- Connects a screw drive's plunger to a finger or thumb of a prosthetic hand, and protects that drive in a fall.
- Two hardened pins, 2 mm in diameter, 8.4 mm apart.
- Pin A crosses the plunger's fork. The fork is 2.6 mm wide, with 3 mm of depth behind the pin. The pin runs in the fork, so the link must hold it.
- Pin B is fixed in the next piece, in a slot 2.6 mm wide with 2.5 mm of depth beyond the pin. The link turns on it by up to 110°.
- Working pull: up to 400 N, without permanent stretch.
- The drive's thrust bearing is rated 720 N static. The link must part before that.
- Some grease, some moisture.
- 2,000 a year, plus spares for clinics.

This link is a fuse first, so its weakest section is set on purpose. Brass C360 is used because it mills cleanly, which keeps that section accurate.

Cutters 3 mm across scallop both faces halfway along and leave 0.8 mm. With a waist about 2.2 mm wide, the neck is 1.77 mm². At roughly 390 MPa it parts near 690 N. The working 400 N gives 226 MPa, below yield for half-hard bar. The gap to 720 N is small, so each bar batch must be pull-tested.

Everything else is stronger. The eyes are 4.2 mm across and 2.5 mm thick, which leaves 5.4 mm² beside the larger hole, three times the neck. They fit the slots with 0.1 mm of side play and clear both ends.

The eyes are reamed in a jig after milling: 1.98 mm grips pin A, and 2.05 mm turns on pin B.

CAD program (build123d, mm):

```python
"""Drive link. The piece that a fall breaks. Its neck of 1.8 mm2 parts at about 700 N, which is 56 N at an open fingertip or 79 N at the thumb's pad, and under the thrust bearing's static rating."""

import math
from collections import namedtuple
from build123d import *

Bore = namedtuple("Bore", "at way d depth kind sink fit", defaults=("drill", 0, 0))
PITCH = {1.6: 0.35, 2: 0.4, 2.5: 0.45, 3: 0.5, 6: 1}
X, Y, Z = Vector(1, 0, 0), Vector(0, 1, 0), Vector(0, 0, 1)
SIDES = (1, -1)
REAM_STOCK = 0.2
TIGHT_D = 1.98
FREE_D = 2.05
EYE_R = 2.1
LINK_LONG = 8.4
LINK_THICK = 2.5
LINK_WAIST = 2
LINK_NECK = 0.8
SCALLOP_D = 3
CUT = Mode.SUBTRACT


def outline(*corners):
    """A polygon through (u, v), or (u, v, radius) where the corner is rounded."""
    area = sum(a[0] * b[1] - a[1] * b[0] for a, b in zip(corners, corners[1:] + corners[:1]))
    with BuildSketch() as sketch:
        Polygon(*[c[:2] for c in corners][::1 if area > 0 else -1], align=None)
        for u, v, radius in (c for c in corners if len(c) > 2):
            fillet(sketch.vertices().sort_by_distance((u, v, 0))[0], radius)
    return sketch.sketch


def chain(*eyes, blend=0.0):
    """Circles (u, v, radius), each joined to the next by their tangents; blend rounds the hollow corners."""
    with BuildSketch() as sketch:
        for u, v, radius in eyes:
            with Locations((u, v)):
                Circle(radius)
        for a, b in zip(eyes, eyes[1:]):
            way, spread = math.atan2(b[1] - a[1], b[0] - a[0]), math.acos((a[2] - b[2]) / math.dist(a[:2], b[:2]))
            Polygon(*[(u + r * math.cos(way + s * spread), v + r * math.sin(way + s * spread)) for (u, v, r), s in ((a, -1), (b, -1), (b, 1), (a, 1))], align=None)
        if blend:
            ways = lambda v: [e.tangent_at(t) for e in sketch.edges() for t in (0, 1) if (e.position_at(t) - Vector(v)).length < 1e-5]
            fillet([v for v in sketch.vertices() if abs(Vector.dot(*ways(v))) < 0.99], blend)
    return sketch.sketch


def prism(sketch, axis, start, end, mode=Mode.ADD, draft=0.0, at=Pos()):
    """Extrudes a sketch in (y, z), (x, z) or (x, y) along "x", "y" or "z". With draft it narrows toward end, or widens if that is negative."""
    plane, way = {"x": (Plane.YZ, X), "y": (Plane.XZ, Y), "z": (Plane.XY, Z)}[axis]
    near, far = (at * Pos(way * level) * plane.location for level in (start, end))
    if not draft:
        return extrude(near * sketch, abs(end - start), dir=far.position - near.position, mode=mode)
    rim = sketch.face().outer_wire()
    return loft([near * Face(rim), far * Face(rim.offset_2d(-abs(end - start) * math.tan(math.radians(draft)), Kind.INTERSECTION))], ruled=True, mode=mode)


def along(at, way):
    """The place whose z points along way."""
    return Plane(at, x_dir=Y if abs(way.X) > 0.9 else Y.cross(way) if abs(way.Z) > 0.9 else way.cross(Z) * math.copysign(1, way.Y), z_dir=way).location


def peg(at, way, d, length, mode=Mode.ADD, draft=0.0):
    end, foot = d - 2 * length * math.tan(math.radians(draft)), (Align.CENTER, Align.CENTER, Align.MIN)
    with Locations(along(at, way)):
        return Cone(d / 2, end / 2, length, align=foot, mode=mode) if draft else Cylinder(d / 2, length, align=foot, mode=mode)


def turned(profile, at=Pos(), mode=Mode.ADD):
    """Revolves (radius, z) corners about the z of a place."""
    return revolve(at * Plane.XZ.location * outline(*profile), Axis.Z.located(at), mode=mode)


def pilot(bore):
    """The drill that goes before a tap or reamer."""
    return round((bore.d - (PITCH[bore.d] if bore.kind == "tap" else REAM_STOCK * (bore.kind == "ream"))) * 20) / 20


def drill(bores):
    tools = []
    for bore in bores:
        r, core = bore.d / 2, pilot(bore) / 2
        mouth = [(bore.sink / 2, 0), (r, bore.sink / 2 - r)] if bore.sink else [(r, 0)]
        floor = [(r, bore.fit), (core, bore.fit), (core, bore.depth), (0, bore.depth + 0.6 * core)] if bore.fit else [(r, bore.depth), (0, bore.depth)]
        tools.append(turned(list(dict.fromkeys([(0, 0), *mouth, *floor])), along(bore.at, bore.way), Mode.PRIVATE))
    if tools:
        add(tools, mode=CUT)


LINK_BORES = [Bore((x, 0, LINK_THICK), -Z, d, LINK_THICK, "ream") for x, d in ((0, TIGHT_D), (LINK_LONG, FREE_D))]
finished = True

with BuildPart() as link:
    prism(chain((0, 0, EYE_R), (LINK_LONG / 2, 0, LINK_WAIST / 2), (LINK_LONG, 0, EYE_R), blend=2), "z", 0, LINK_THICK)
    for s in SIDES * finished:
        peg((LINK_LONG / 2, -3, (LINK_THICK + s * (LINK_NECK + SCALLOP_D)) / 2), Y, SCALLOP_D, 6, CUT)
    drill(LINK_BORES * finished)

result = link.part
```
